Carries the axle of a toy tank's front wheel and lets a spring keep the track tight. Datum: the axle's line; x rearward, z outward from the slide's inner end.

- Axle: 5.92 mm, with a head 8 mm across and 1.5 mm thick at its inner end; it turns in the slide. The belt's middle is at z = 54.75.
- Guides: rails 5.55 mm below the axle, a cover 5.65 mm above, side walls at z = -0.2 and 29.75.
- The outer side wall ends at z = 31.7 and has a notch for the axle, 10.2 mm high.
- The wheel's hub, 9.7 mm across, begins at z = 35.5 and turns with the axle.
- Spring: 7 mm outside, 5.6 mm inside, 17 mm long, pushing forward with 6.7 N at z = 17. Its rear seat is at x = 38.
- Travel: 1.5 mm forward, 3 mm back, ended by fixed stops.
- Room rearward beside the spring, to x = 37.5 and z = 7.6, travel included.
- Load: 52 N up at the wheel when a child leans on it.
- No upkeep, some dust. 200,000 a year.

The belt pulls 38 mm outboard of the spring, so 6.7 N tries to twist the slide with 0.25 N m. A block that ends at the spring is 32 mm long and would press its guides with 7.9 N at each end. A tail beside the spring makes it 45 mm long and cuts that to 5.6 N, so it sticks less.

Acetal slides and carries the axle dry, so no bush is needed. The mould draws vertically, across the bore, which leaves the faces on rails and cover flat. They are 11 mm apart and have 0.2 mm of play in all. A side core forms the bore.

The axle runs at two places far apart: in a 3 mm land at the end of the nose, at z = 35.2, and on its head in a counterbore at the inner end. The nose passes through the wall's notch, to bring the support nearer the wheel. Under 52 N its land carries about 85 N, or 5 MPa.

Pockets from both sides leave 2 mm walls and a 2 mm web. A tapered spigot centres the spring.

Acetal is sensitive to notches: a sharp inside corner would about triple the stress and could start a crack. So the walls of the pockets meet with a radius of 1 mm, half their thickness, which brings that factor down to about 1.5. Web and tail have 0.5 mm at their roots; the tail's radius ends at z = 7.5, within the room of 7.6. The nose has 0.3 mm, as there is only 0.4 mm of room in the notch. The 85 N act 4.1 mm beyond its root and bend it with 0.35 N m, or 5 MPa. At so small a radius that about doubles, to 10 MPa, a sixth of acetal's yield stress.

The model, in CadQuery:

```python
"""Idler slide. Drawn across its bore, so that the faces on the rails and under the cover are flat and parallel."""

import math
import cadquery as cq

DRAFT = math.tan(math.radians(0.6))
WALL = 2
ROOT_R = WALL / 4  # at the roots of web and tail; the pockets' corners and the two outer corners have twice this radius
SHAFT_D = 6
SHAFT_JOURNAL = SHAFT_D - 0.08
AXLE_HEAD = (8, 1.5)
SLIDE_WIDE = 29.6
SLIDE_NOSE = 35.2
SLIDE_ENDS = (-11, 21)
SLIDE_HALF = 5.5
SLIDE_TAIL, NOSE_D = (7, 34), 9.4  # width and end of the tail that keeps it from cocking under the belt's pull
NOSE_ROOT_R = 0.3  # the nose has only 0.4 of room in the wall's notch
SPRING_AT = 17


def polygon(*points):
    """A sketch of one closed outline."""
    return cq.Sketch().polygon([*points, points[0]])


def slide_bore():
    """The axle runs in the nose and on its collar."""
    radius, collar, land = (SHAFT_JOURNAL + 0.15) / 2, (AXLE_HEAD[0] + 0.15) / 2, SLIDE_NOSE - 3
    # a straight land of 3 in the nose; from there the hole opens by the draft
    return (
        cq.Workplane("XZ")
        .polyline([(0, 0), (collar, 0), (collar, 2), (radius + (land - 2) * DRAFT, 2),
                   (radius, land), (radius, SLIDE_NOSE), (0, SLIDE_NOSE)])
        .close()
        .revolve(360, (0, 0, 0), (0, 1, 0))
    )


(x0, x1), (tail_wide, tail_end), block = SLIDE_ENDS, SLIDE_TAIL, NOSE_D / 2 + 0.3

outline = (
    polygon((x0, 0), (tail_end, 0), (tail_end, tail_wide), (x1, tail_wide), (x1, SLIDE_WIDE), (x0, SLIDE_WIDE))
    .vertices(">Y").fillet(2 * ROOT_R)  # they clear the roots of the stops
    .reset()
    .vertices(cq.selectors.NearestToPointSelector((x1, tail_wide, 0))).fillet(ROOT_R)  # root of the tail
    .reset()
)
slide = cq.Workplane("XZ").placeSketch(outline).extrude(SLIDE_HALF, both=True, taper=0.6)

# pockets, which leave a web in the middle
left = polygon((x0 + WALL, WALL), (-block, WALL), (-block, SLIDE_WIDE - WALL), (x0 + WALL, SLIDE_WIDE - WALL))
right = polygon((block, WALL), (tail_end - WALL, WALL), (tail_end - WALL, tail_wide - WALL), (x1 - WALL, tail_wide - WALL),
                (x1 - WALL, SLIDE_WIDE - WALL), (block, SLIDE_WIDE - WALL))
for pocket in (left, right):
    tool = (
        cq.Workplane("XZ")
        .workplane(offset=-SLIDE_HALF)
        .placeSketch(pocket.vertices().fillet(2 * ROOT_R).reset())
        .extrude(SLIDE_HALF - WALL / 2, taper=0.6)
    )
    slide = slide.cut(tool).cut(tool.mirror("XZ"))

# where the walls meet the web
slide = slide.edges().filter(lambda edge: abs(abs(edge.Center().y) - WALL / 2) < 0.01).fillet(ROOT_R)

# nose: its root is sunk by the draft of the face that it stands on
radius, root = NOSE_D / 2, SLIDE_WIDE - SLIDE_HALF * DRAFT
nose = (
    polygon((0, SLIDE_WIDE - 1), (radius + 0.4, SLIDE_WIDE - 1), (radius + 0.4, root), (radius, root),
            (radius, SLIDE_NOSE), (0, SLIDE_NOSE))
    .vertices(cq.selectors.NearestToPointSelector((radius, root, 0))).fillet(NOSE_ROOT_R)
    .reset()
)
slide = slide.union(cq.Workplane("XZ").placeSketch(nose).revolve(360, (0, 0, 0), (0, 1, 0)))

# spigot for the spring
spigot = (
    cq.Workplane("XZ", origin=(x1 - 0.5, 0, SPRING_AT))
    .polyline([(0, 0), (2.4, 0), (2.4, 2.1), (1, 2.6), (0, 2.6)])
    .close()
    .revolve(360, (0, 0, 0), (1, 0, 0))
)
slide = slide.union(spigot).cut(slide_bore())

result = slide
```
